At the tail of a motor shaft, a cam and a thin slotted speed disc are stacked against a shoulder. Please design the piece that lets one central screw clamp them.

Datum: the disc's outer face. The shaft is 19.98 mm across and stands 3 mm out of the disc. Its end is tapped M8, 16 mm deep. The screw is M8 × 20, with a lock-washer pair 13.5 mm across and 2 mm thick under its head. The disc is 3 mm stainless sheet. On its other side it lies on the cam's hub, 28.5 mm across. The disc must stay flat, because a sensor reads slots near its rim.

A key carries the torque, so 5 kN of clamping is enough. Speed is up to 3,200 rpm, so the piece must run true. The surroundings are dry, and nothing behind it limits its length. One per motor, 150 a year.

The screw has to pull on the disc and not on the shaft's end. A cup does that: it is bored 4 mm deep over a shaft end that stands out 3 mm, which leaves 1 mm free.

Its rim is 28.5 mm across, the same as the cam's hub, so the disc is gripped between matching rings and is not bent. The 20.1 mm bore centres the cup on the shaft within 0.12 mm.

The floor is 4 mm thick with a 9 mm hole for the screw. It is the weakest place, since the washer pushes inside the rim's support. 5 kN round the 20.1 mm bore is 79 N/mm. On the 4.4 mm arm from the middle of the washer's ring that gives 6 × 350 / 4² = 131 MPa, below the 205 MPa of 304 stainless. The screw then reaches 13 mm into the shaft's 16 mm thread.

The part is plain turning from bar, 8 mm long, then tumbled and passivated.

CAD program (build123d, mm):

```python
"""Tail cap."""

from build123d import *

CLEAR = {3: 3.4, 4: 4.5, 5: 5.5, 6: 6.6, 8: 9, 10: 11}
TAIL_D = 20


def outline(corners, plane=Plane.XY):
    with BuildSketch(plane) as sketch:
        with BuildLine():
            Polyline(*corners, close=True)
        make_face()
    return sketch.sketch


def turn(*profile, mode=Mode.ADD):
    """Revolves a profile of (diameter, z) about z."""
    revolve(outline([(d / 2, z) for d, z in profile], Plane.XZ), Axis.Z, mode=mode)


with BuildPart() as cap:
    turn((TAIL_D + 0.1, 0), (28.5, 0), (28.5, -8), (CLEAR[8], -8), (CLEAR[8], -4), (TAIL_D + 0.1, -4))

result = cap.part
```
